Design the fixed pivot on which a suspension link of a small indoor robot swings a few degrees. Datum is the middle of the pivot's length, on its axis.

The link's hub carries two polymer bushes of 12 mm bore, 46 mm apart over their flanges. The link must stay in place sideways with a little end play. The pivot hangs under two cast posts, 66 mm apart, each 10.5 mm across. Their flat ends lie 4 mm above the axis and have M5 threads that open downward. The set is assembled on the bench, then offered up to the posts from below.

The worst case is a sill hit by the drive wheel, which runs outboard of the link: 0.9 kN at one post, square to the axis. Wet floors splash it and nobody greases it. Four per robot make 12,000 a year.

The bushes want a smooth, rust-free 12 mm journal, so this is a turned shaft of stainless 303, ground to 11.95 mm. It is 80 mm long and reaches just past both posts.

Each end has two flats, 8 mm apart. The upper one lies against the post and the lower one takes the screw head. A 5.5 mm hole goes through them at 33 mm from the middle. The flats start at 26.5 mm, outside the clips.

Two grooves, 9 mm in diameter and 1.15 mm wide, take standard E-clips. They begin 23.3 mm from the middle. The clips are 1.1 mm thick and stand 46.7 mm apart when pushed outward, which leaves the 46 mm over the flanges 0.7 mm of play.

The groove is the weakest section. It lies 9.7 mm from the screw: 900 N × 9.7 mm = 8.7 N m, over 72 mm³, gives about 120 MPa. The shaft is the same end for end, so it cannot go in the wrong way round.

The part in FreeCAD (millimetres):

```python
"""Cross shaft."""

import FreeCAD as App
import Part
from FreeCAD import Vector

SIDES = (1, -1)
SHAFT_D, SHAFT_LONG, SHAFT_FLATS, SHAFT_FLAT_FROM, SHAFT_HOLES = 12, 80, 8, 26.5, 66
CLIP_GROOVE = 9
CLIP_AT = 23.3
SHAFT_R = SHAFT_D / 2 - 0.025
CLIP_SLOT = 1.15
CLEAR = {3: 3.4, 4: 4.5, 5: 5.5, 6: 6.6, 8: 9}


def block(x0, x1, y0, y1, z0, z1):
    return Part.makeBox(abs(x1 - x0), abs(y1 - y0), abs(z1 - z0), Vector(min(x0, x1), min(y0, y1), min(z0, z1)))


def ring(outer, inner, z0, z1):
    """A flat ring about z."""
    at = Vector(0, 0, z0)
    return Part.makeCylinder(outer, z1 - z0, at).cut(Part.makeCylinder(inner, z1 - z0, at))


CROSS_HOLES = [
    Part.makeCylinder(CLEAR[5] / 2, SHAFT_FLATS + 3, Vector(0, SHAFT_FLATS / 2 + 0.2, side * SHAFT_HOLES / 2), Vector(0, -1, 0))
    for side in SIDES
]

end, groove = SHAFT_LONG / 2, CLIP_AT + CLIP_SLOT
shaft = Part.makeCylinder(SHAFT_R, SHAFT_LONG, Vector(0, 0, -end))
shaft = shaft.makeChamfer(0.6, [e for e in shaft.Edges if abs(e.CenterOfMass.z) > end - 0.01])

grooves = [ring(SHAFT_D, CLIP_GROOVE / 2, z0, z0 + CLIP_SLOT) for z0 in (CLIP_AT, -groove)]
flats = [block(-8, 8, up * SHAFT_FLATS / 2, up * 8, way * SHAFT_FLAT_FROM, way * 45) for up in SIDES for way in SIDES]
for tool in grooves + flats + CROSS_HOLES:
    shaft = shaft.cut(tool)

result = shaft.removeSplitter()
Part.show(result)
```
